At the tail of a quadcopter this part holds the XT60 battery connector against a 60 N pull aft. Datum: centreline, the line of the two rear standoffs (5 mm round, 10.2 mm each side), and the deck's top. M3 threads in the deck lie on the centreline at 3.6 and 16.7 mm aft. The connector's axis is 7.3 mm up and its flange's rear face 22.3 mm aft; its body is 15.6 x 8.2 mm and its flange 27 x 10.6 x 2.5 mm, with M2.5 threads 20.5 mm apart. A 22 x 6 x 11 mm circuit board stands between the deck screws. A soft antenna holder wants support 13.4 mm up, at 13.5 mm each side and 7 mm aft. Side panels, 1.3 mm thick with outer faces at 16.6 mm, end at a seam sloping from 18.7 mm aft at the deck to 10.6 mm aft at 10.6 mm up and 9 mm aft at 13.8 mm up; their clips grip the standoffs from 7 to 10.7 mm up. 10,000 a year.

A floor, a wall, two cheeks and two sleeves in one piece mean moulding, and ABS is stiff enough and cheap.

The 60 N decides the layout. The connector's flange lies ahead of a 2.4 mm cross wall, so a pull presses it onto the wall instead of dragging on its screws. From there the load goes through the cheeks and the 1.6 mm floor to the two deck screws, and through ribs to sleeves round the standoffs. The sleeves are 8 mm across, with a 5.2 mm bore that widens above its lowest 3 mm, so only that short land fits closely. The pull still needs a test.

The opening for the connector's body is open at the top, so the mould needs no slide for it. The wall's two screw holes still need one from aft, and the cheeks' holes and shallow outer recesses one from each side. Two struts rise 13.8 mm and press 0.4 mm into the antenna holder. The cheeks lap behind the side panels at the seam and run aft on both sides of the connector. Each has a 2.2 mm hole near its end.

The part in build123d (millimetres):

```python
"""Connector mount. It slides over the rear standoffs, and two screws hold its floor to the deck; the antenna holder rests on its struts.
Aft is +y, left +x and up +z; the standoffs' line lies at y = 42.7 and the deck's top at z = 17.5."""

from math import radians, sin, tan
from build123d import *

BOTTOM_T = 3
ARM_T = 6
MID_T = 2.5
STANDOFF_D = 5
BOTTOM_Z = 6
ARM_Z = BOTTOM_Z + BOTTOM_T
MID_Z = ARM_Z + ARM_T
DECK_Z = MID_Z + MID_T
M3_CLEAR = 3.2
M3_HEAD_ROOM = 6.2
DRAFT = 1
REAR_POST = (10.2, 42.7)
TAIL_SCREWS = [(0, 46.3), (0, 59.4)]  # they hold the connector mount down
SHOULDER = [(17.4, -56.5), (17.4, -52.3), (19, -50.3)]
PANEL_WALL = 1.3
PANEL_PLAN = [(13.5, -100), (13.5, -61.5), *SHOULDER, (19, -3), (16.6, 0.5), (16.6, 36.8),
              (15.9, 37.6), (15.9, 38.6), (16.6, 39.8), (16.6, 70)]
TAIL_SEAM = [(61.4, DECK_Z + 0.2), (53.3, 28.1), (51.7, 31.3)]
XT60_Z = 24.8
XT60_WALL_Y = 65
XT60_WALL_T = 2.4
XT60_SCREWS = 20.5
XT60_BODY, XT60_FLANGE, XT60_HOLE = (15.6, 8.2), (27, 10.6, 2.5), 2.7
TAIL_FLOOR, TAIL_INNER, TAIL_X, TAIL_SLEEVE_D, TAIL_SLEEVE_H, TAIL_SLEEVE_LAND = 1.6, 13.8, 16.2, 8, 6.8, 3
TAIL_SEAT = 1.2  # under the screws' heads
TAIL_TIP, TAIL_HOLE, TAIL_HOLE_D = [(75.6, 22.7), (73, DECK_Z)], (72.6, 21.2), 2.2
TAIL_FLOOR_HALF = [(0, 42.3), (6, 42.3), (6, 38.6), (14.4, 38.6), (14.4, 69), (0, 69)]
TAIL_RIB, TAIL_STRUT = ((12.6, 44.6), (14.3, 48)), ((12.4, 47), (14.6, 52.2))  # they carry the plug's force to the standoffs
SLEEVE_PLAY = 0.2
SOFT_SQUEEZE = 0.4
HOLDER_FOOT = 30.9
LOW = (Align.CENTER, Align.CENTER, Align.MIN)
HIGH = (Align.CENTER, Align.CENTER, Align.MAX)


def outline(points, radius=0):
    """A face through the points with its corners rounded; a third number is that corner's own radius."""
    if sum(a[0] * b[1] - b[0] * a[1] for a, b in zip(points, [*points[1:], points[0]])) < 0:
        points = points[::-1]
    corners, bends = [Vector(p[:2]) for p in points], []
    for k, p in enumerate(corners):
        back, on = (corners[k - 1] - p).normalized(), (corners[(k + 1) % len(corners)] - p).normalized()
        r, half = points[k][2] if len(points[k]) > 2 else radius, radians(back.get_angle(on)) / 2
        straight = not r or half > radians(89.9)
        bends.append([p] if straight else [p + back * (r / tan(half)), p + (back + on).normalized() * (r / sin(half) - r), p + on * (r / tan(half))])
    edges = []
    for bend, following in zip(bends, [*bends[1:], bends[0]]):
        edges += [Edge.make_three_point_arc(*bend)] if len(bend) == 3 else []
        edges.append(Edge.make_line(bend[-1], following[0]))
    return Face(Wire(edges))


def flipped(points):
    return [(-p[0], *p[1:]) for p in reversed(points)]


def whole(half):
    return [*half, *flipped(half)]


def both(*places):
    return [(side * x, y) for x, y in places for side in (1, -1)]


def across(x, face):
    """A shape drawn in (y, z), set up at x."""
    return Plane.YZ.offset(x) * face


def tail_cheek_inside():
    """The left cheek's inner face, which leans by the draft."""
    return Plane((TAIL_INNER, 0, DECK_Z), z_dir=(1, 0, -tan(radians(DRAFT))))


lap, bore = PANEL_PLAN[-1][0] - PANEL_WALL - 0.15, (STANDOFF_D + SLEEVE_PLAY) / 2
ridge = [(53.5, 30.7), *TAIL_TIP]
w, sill = XT60_BODY[0] / 2 + 0.15, XT60_Z - XT60_BODY[1] / 2 - 0.15
with BuildPart() as part:
    extrude(across(lap, outline([(50, DECK_Z), (50, 28.5), (52, 30.8), *ridge])), TAIL_INNER - lap)
    extrude(across(lap, outline([*[(y + 0.4, z) for y, z in ((TAIL_SEAM[0][0], DECK_Z), TAIL_SEAM[1])], (52.4, 30.7), *ridge])), TAIL_X - lap)
    split(bisect_by=tail_cheek_inside())
    extrude(across(TAIL_X, outline([(55.5, 26.5), (57.5, 24.2), (67, 24.2), (63.5, 26.2)])), -0.6, taper=35, mode=Mode.SUBTRACT)
    with Locations(Plane.YZ.offset(TAIL_X)), Locations(TAIL_HOLE):
        Hole(TAIL_HOLE_D / 2, 3)
    extrude(Pos(0, 0, DECK_Z) * outline(TAIL_FLOOR_HALF), TAIL_FLOOR)
    with BuildSketch(Plane.XY.offset(DECK_Z)):
        with Locations(REAR_POST):
            Circle(TAIL_SLEEVE_D / 2)
    extrude(amount=TAIL_SLEEVE_H, taper=DRAFT)
    for ((x0, y0), (x1, y1)), height in ((TAIL_RIB, TAIL_SLEEVE_H - 0.2), (TAIL_STRUT, HOLDER_FOOT + SOFT_SQUEEZE - DECK_Z)):
        extrude(Pos(0, 0, DECK_Z) * outline([(x0, y0), (x1, y0), (x1, y1), (x0, y1)]), height, taper=DRAFT)
    with Locations((*REAR_POST, DECK_Z + TAIL_SLEEVE_LAND)):
        Cylinder(bore, TAIL_SLEEVE_LAND, align=HIGH, mode=Mode.SUBTRACT)
        Cone(bore, bore + 0.15, TAIL_SLEEVE_H, align=LOW, mode=Mode.SUBTRACT)
    mirror(about=Plane.YZ)
    with Locations(*[(x, y, DECK_Z + TAIL_FLOOR) for x, y in TAIL_SCREWS]):
        CounterBoreHole(M3_CLEAR / 2, M3_HEAD_ROOM / 2, TAIL_FLOOR - TAIL_SEAT, TAIL_FLOOR)
    with BuildPart():
        with BuildSketch(Plane.XY.offset(DECK_Z)):
            with Locations((0, XT60_WALL_Y + XT60_WALL_T / 2)):
                Rectangle(2 * TAIL_INNER + 1.2, XT60_WALL_T + 0.1)
        extrude(amount=XT60_Z + XT60_FLANGE[1] / 2 - 1 - DECK_Z, taper=0.55)
        extrude(Plane.XZ.offset(-XT60_WALL_Y + 1) * outline(whole([(w, sill), (w + 0.2, sill + 11)])), -XT60_WALL_T - 2, mode=Mode.SUBTRACT)
        with Locations(Plane.XZ.offset(-XT60_WALL_Y)), Locations(*both((XT60_SCREWS / 2, XT60_Z))):
            Cylinder(XT60_HOLE / 2, 3 * XT60_WALL_T, mode=Mode.SUBTRACT)

result = part.part
```
